- Load surface of a driverless vehicle that carries two 600 x 400 mm bins side by side, 50 kg in all; proof load 750 N.
- Datum: the middle of the vehicle, on top of a flat frame plate 596 mm wide and 796 mm long.
- Firm support under that plate: 30 mm wide bearers centred at x = ±171 mm, and side rails from x = ±268 mm outward. Between them the plate is open.
- M5 threads in the bearers at y = -340, 0 and +340 mm.
- Rubber ribs, 16 mm wide and 3 mm high, will be glued on lengthwise at 38 mm pitch, one on the centre line. Nothing may stand above them.
- Battery gas leaves through notches in the frame plate that end at y = +384 mm; keep at least 10 mm of their front end uncovered.
- 40 a year; it comes off for battery service.

The longest open span is 312 mm, between the bearers. In 4 mm 5052-H32, 750 N along the centre line gives 750 x 312 / 4 = 58.5 N m over 770 mm of plate, about 29 MPa, and a sag under 2 mm. A flat laser-cut sheet is enough, with no stiffeners, and anodising protects it from scuffs.

It measures 570 x 770 mm: fifteen ribs at 38 mm pitch. Its rear edge lies flush with the frame plate and its front edge ends at y = 372 mm, which leaves 12 mm of the gas notches open. The screw holes are therefore off-centre along the deck.

The bearers lie 4.5 pitches from the middle, so all six screws fall midway between ribs. An M5 button head is 2.75 mm high and stays below the 3 mm ribs. Holes of 6.6 mm leave room to line up with the threads.

The part in CadQuery (millimetres):

```python
"""Deck. The origin is the middle of its underside, 13 mm behind the middle of the vehicle; y points to the front."""

import cadquery as cq

LENGTH = 800
PANEL_T = 2
CLEAR = {3: 3.4, 4: 4.5, 5: 5.5, 6: 6.6, 8: 9}  # ISO 273 medium
RIBS = 15
RIB_PITCH = 38
DECK_W, DECK_L, DECK_T, DECK_R = RIBS * RIB_PITCH, 770, 4, 4
DECK_Y = (DECK_L - LENGTH) / 2 + PANEL_T
BEARER_X = 4.5 * RIB_PITCH
DECK_SCREW_Y = 340
BOTH = (-1, 1)
DECK_SCREWS = [(s * BEARER_X, y) for s in BOTH for y in (-DECK_SCREW_Y, 0, DECK_SCREW_Y)]

result = (
    cq.Workplane("XY")
    .box(DECK_W, DECK_L, DECK_T, centered=(True, True, False))
    .edges("|Z")
    .fillet(DECK_R)
    .workplane(origin=(0, 0, 0))
    .pushPoints([(x, y - DECK_Y) for x, y in DECK_SCREWS])
    .circle(CLEAR[6] / 2)
    .cutThruAll()
)
```
